This hollow stud ties a kitchen tap to the worktop and lets all its hoses through. With the worktop's upper face as z = 0, it screws into an M34 x 1.5 hole in the tap's foot and seats on a ledge at z = 14 that is 30 mm across inside. Below, it passes a 35 mm hole in a worktop 3 to 40 mm thick, then a 2 mm gasket, a 2 mm washer and an 8 mm nut of the same thread. Inside run a 16 mm tube centred 6.8 mm off the axis and four 9 mm hoses centred 10.4 mm off it; the hoses' 11.5 mm end sleeves are passed up one at a time. A load on the spout pulls on the stud with 740 N besides the nut's clamping force, in a damp cupboard. Yearly need: 20,000.

The contents reach 14.9 mm from the axis, so the bore is 30 mm. With an M34 x 1.5 thread that leaves about 1.1 mm at the thread's root, a ring of 105 mm2. The 740 N from the spout adds 7 MPa, so even this thin wall has plenty in hand for the clamping force.

I turn it from hollow CW617N brass bar, which cuts clean threads and doesn't rust in a damp cupboard. The upper end is a plain nose, 32 mm across and 3 mm long. It clears the end of the female thread and bears on the ledge.

The thickest worktop, gasket, washer and nut need 52 mm below the surface. I make it 62 mm, so 10 mm of thread shows below the nut and the fitter can start it easily. On a thin steel sink that costs him a long run of about 37 turns. The bore's lower edge is chamfered 0.5 mm where the hoses leave.

CAD program (CadQuery, mm):

```python
"""Shank."""

import cadquery as cq

SHANK_D = 34
SHANK_BORE = 30
SHANK_IN = 14
SHANK_OUT = 62
SHANK_NOSE = 2.5
SHANK_MOUTH = 0.5


def turned(profile):
    """Revolves (radius, z) points about z."""
    return cq.Workplane("XZ").polyline(profile).close().revolve(360, (0, 0, 0), (0, 1, 0))


def shank_profile():
    """From the nose, which seats in the body, down the thread."""
    r = SHANK_D / 2
    return [(r - 1, SHANK_IN), (r - 1, SHANK_IN - SHANK_NOSE - 0.5), (r, SHANK_IN - SHANK_NOSE - 1.5), (r, 1 - SHANK_OUT), (r - 1, -SHANK_OUT)]


shank = turned([(SHANK_BORE / 2, SHANK_IN), *shank_profile(), (SHANK_BORE / 2 + SHANK_MOUTH, -SHANK_OUT), (SHANK_BORE / 2, SHANK_MOUTH - SHANK_OUT)])

result = shank
```
